In our ring roller a swinging carrier lifts the idle roll into the bar. This shaft is the roll's axle, and the lead screw must push it up and hold it there. Datum: the screw's axis, plus towards the roll; sizes in mm.

- Carrier: a 22 bore from 24.8 back to a floor at -10.1, then an 18 bore, then a 28 recess from -21.3 to -24.8. The shaft rocks in it by about 75° and must stay in it both ways.
- Lead screw: Tr12 x 3, crossing the shaft's axis squarely through a slot in the carrier. Up to 1.8 kN.
- Idle roll: 18 bore, 34.5 long, starting at 34.5. It turns freely, must be kept on, and needs grease at its middle without dismantling.

The bar loads the roll with 2.45 kN, centred at 56.5. Scale is about. 3,000 a year.

Axle and nut are one piece of 42CrMo4, turned, cross-drilled, tapped and blackened. Cutting the thread straight into the shaft saves a separate nut and its fixing.

Where the screw crosses, the shaft is 21.95 mm in diameter. That leaves 5 mm of steel on each side of the 12 mm thread and gives seven turns of engagement. This thick part runs from a thrust shoulder at -10, against the carrier's floor, to 34.3, where its front face is the roll's shoulder. A circlip in the carrier's recess holds the tail.

In front the shaft drops to 17.95 mm for the roll, which a second circlip keeps on. At that step the moment is 2.45 kN x 22.2 mm = 54 N m, or 96 MPa.

An M8 x 1 port in the nose leads through a 7 mm bore to a 2.5 mm outlet at the middle of the roll.

CAD program (CadQuery, mm):

```python
"""Adjusting shaft. The idle roll's axle, tapped Tr12 x 3 across as the lead screw's nut."""

import cadquery as cq

PLATE_T = 8
GAP = 50
BORE, PLAY, FLOAT, END_FLOAT = 18, 0.05, 0.2, 0.5
FLANGE_T = 1
NOSE = 3
CHAMFER = 0.5
CLIP_D = 17
CLIP_GROOVE = 1.3
PORT, PORT_PITCH, PORT_DEPTH = 8, 1, 7  # M8 x 1 takes a grease gun's cone, or a DIN 71412 nipple
DUCT = PORT - PORT_PITCH
DUCT_OUT = 2.5
ROLL_L = 34.5
NUT_D, NUT_BACK = 22, -10  # the adjusting shaft inside the carrier, and its thrust shoulder
RECESS_L = 3.5
SCREW_D = 12
INSIDE = GAP / 2
OUTSIDE = INSIDE + PLATE_T
SEAT = OUTSIDE + FLANGE_T + END_FLOAT  # rolls begin here
ROLL_END = SEAT + ROLL_L
FRONT_END = ROLL_END + NOSE
OUTLET = SEAT + ROLL_L / 2
BETWEEN = GAP - 2 * FLOAT  # the length of what turns between the plates
RECESS_AT = RECESS_L - BETWEEN / 2
TAIL_CLIP = RECESS_AT - FLOAT / 2 - CLIP_GROOVE
TAIL_END = CHAMFER - INSIDE

# Turned lengths with chamfered ends
shaft = (
    cq.Workplane("XY", origin=(0, 0, TAIL_END))
    .circle((BORE - PLAY) / 2)
    .extrude(FRONT_END - TAIL_END)
    .faces("<Z or >Z")
    .edges()
    .chamfer(CHAMFER)
)
nut = (
    cq.Workplane("XY", origin=(0, 0, NUT_BACK))
    .circle((NUT_D - PLAY) / 2)
    .extrude(SEAT - FLOAT - NUT_BACK)
)
shaft = shaft.union(nut)

# Clip grooves
for z in [ROLL_END, TAIL_CLIP]:
    groove = (
        cq.Workplane("XY", origin=(0, 0, z))
        .circle(BORE / 2)
        .circle(CLIP_D / 2)
        .extrude(CLIP_GROOVE)
    )
    shaft = shaft.cut(groove)

# Grease port, duct and outlet
port = cq.Workplane("XY", origin=(0, 0, FRONT_END)).circle(PORT / 2).extrude(-PORT_DEPTH)
duct = (
    cq.Workplane("XY", origin=(0, 0, FRONT_END))
    .circle(DUCT / 2)
    .extrude(-(FRONT_END - OUTLET + DUCT_OUT))
)
outlet = cq.Workplane("YZ", origin=(0, 0, OUTLET)).circle(DUCT_OUT / 2).extrude(BORE / 2)
shaft = shaft.cut(port).cut(duct).cut(outlet)

# Lead screw's hole, straight across
screw = cq.Workplane("YZ").circle(SCREW_D / 2).extrude(NUT_D, both=True)

result = shaft.cut(screw)
```
